Six of these in each switch, 120,000 a year, carry 630 A from a clamped cable to a removable fuse blade. Measure from the pole's centre outward, and up from the contact's underside. The blade is 6 mm thick, stands from 27 to 59 mm up and swings in from the front; a guard wall ends at 41.9 mm out. A separate steel spring adds about 135 N on each side of the blade, and 180 N on each side is wanted. Two 4.8 mm screws, 24 mm apart, hold the contact down at 79.5 mm, between plastic walls 56 mm apart. The cable clamp, 37 mm wide inside, encloses the outer end from 90 to 120 mm. When the blade leaves under load an arc starts here, and it must move forward and away from the fuse. Current density should stay near 3.5 A/mm².

Every extra joint would heat at 630 A, so strap, cable tongue and jaw are one piece of 4 mm ETP copper, stamped in a progressive die and silver plated. The strap is 45 mm wide: 630 / (45 x 4) = 3.5 A/mm². The tongue is 36 mm wide to enter the clamp, and there the cable shares the current.

Two leaves rise from the strap's edges, lean in and grip the blade over a flat 24 mm long and 14 mm high. Together they give 192 mm². Their tips flare to a mouth of about 13 mm, which leads the blade in. On the fuse side the tips are cut back 5.5 mm along the flare, so they rise 5 mm over 12 mm away from the fuse and lead the arc the same way. The root bends have an inside radius of 4 mm, one thickness. At the two screw holes the strap widens to 56 mm, and these ears bear on the plastic walls when the clamp is tightened.

With root bends of just 90° the leaves would stand 6 mm apart. Stamped to that shape they would add no force, and each side would have only the spring's 135 N, 45 N short of the 180 N. So each root bend is closed 0.33° further: at the middle of the grip, 34 mm above the bend's centre, that is 0.2 mm, so the free gap is 5.6 mm, and at roughly 230 N/mm each leaf adds the missing 45 N.

CAD program (CadQuery, mm):

```python
"""Contact. y runs outward from the pole's centre and z up; the contact's underside is at z = 29, not 0."""

from math import copysign, cos, radians, sin
import cadquery as cq

BLADE_T = 6
STRAP_T, STRAP_W, TONGUE_W, STRAP_Z, STRAP_END = 4, 45, 36, 29, 122
EAR_Y, EAR_W, EAR_L, EAR_R = 79.5, 56, 19, 3
SCREW_GAP = 24
SCREW_HOLE = 5.3
JAW_Y, JAW_W, JAW_R, JAW_SLOPE = 42, 24, 4, 60  # 2 further out than on an NH3 base, so that a fuse body of 75 x 75 x 76 swings clear of the guard wall
JAW_INWARD = (STRAP_W - BLADE_T) / 2 + JAW_R - (2 * JAW_R + STRAP_T) * (1 - cos(radians(JAW_SLOPE)))
JAW_PRELOAD = 0.33  # degrees of overbend at each root: the free gap is 5.6, and each leaf presses on the blade with about 45 N
JAW_BENDS = [(90 + JAW_PRELOAD, 6.5), (JAW_SLOPE, JAW_INWARD / sin(radians(JAW_SLOPE))), (-JAW_SLOPE, 14), (-25, 7.2)]
HORN_RISE, HORN_L = 5.5, 12  # the tips rise away from the fuse and lead the arc forward
SPRING_Y = JAW_Y + JAW_W / 2


def bent_side(flat, bends, radius, thick, under, side):
    """One side of a bent strip, from its middle to its tip, with the start, middle and end of each bend."""
    x, z, heading = flat / 2, under + thick * (1 + side) / 2, 0
    points = [(0, z)]
    for angle, length in bends:
        r = copysign(radius + thick / 2 - side * copysign(thick / 2, angle), angle)
        start = radians(heading)
        for turn in (0, angle / 2, angle):
            a = radians(heading + turn)
            points.append((x + r * (sin(a) - sin(start)), z + r * (cos(start) - cos(a))))
        heading += angle
        x = points[-1][0] + length * cos(a)
        z = points[-1][1] + length * sin(a)
    return points + [(x, z)]


strap = (
    cq.Workplane("XY", origin=(0, EAR_Y, STRAP_Z))
    .rect(EAR_W, EAR_L)
    .extrude(STRAP_T)
    .edges("|Z")
    .fillet(EAR_R)
    .union(
        cq.Workplane("XY", origin=(0, JAW_Y, STRAP_Z))
        .box(STRAP_W, EAR_Y - JAW_Y, STRAP_T, centered=(True, False, False))
    )
    .union(
        cq.Workplane("XY", origin=(0, EAR_Y, STRAP_Z))
        .box(TONGUE_W, STRAP_END - EAR_Y, STRAP_T, centered=(True, False, False))
    )
    .cut(
        cq.Workplane("XY", origin=(0, EAR_Y, STRAP_Z))
        .rarray(SCREW_GAP, 1, 2, 1)
        .circle(SCREW_HOLE / 2)
        .extrude(STRAP_T)
    )
)

# NH3 jaw, as it is stamped, before the 6 mm blade spreads it; it is coated with contact grease
outer, inner = (bent_side(STRAP_W, JAW_BENDS, JAW_R, STRAP_T, STRAP_Z, side) for side in (-1, 1))
section = cq.Workplane("XZ", origin=(0, SPRING_Y, 0)).moveTo(*inner[0])
for points in (outer, inner[::-1]):
    section = section.lineTo(*points[0])
    for i in range(1, len(points) - 1, 3):
        section = section.lineTo(*points[i]).threePointArc(points[i + 1], points[i + 2])
    section = section.lineTo(*points[-1])
jaw = section.close().extrude(JAW_W / 2, both=True)

tip_angle = radians(sum(angle for angle, length in JAW_BENDS))
tip = cq.Plane(
    origin=(outer[-1][0], JAW_Y, outer[-1][1]),
    xDir=(0, 1, 0),
    normal=(-sin(tip_angle), 0, cos(tip_angle)),
)
horn = cq.Workplane(tip).polyline([(0, 0), (HORN_L, 0), (0, HORN_RISE)]).close().extrude(2 * STRAP_T, both=True)
jaw = jaw.cut(horn).mirror("YZ", union=True)

result = strap.union(jaw)
```
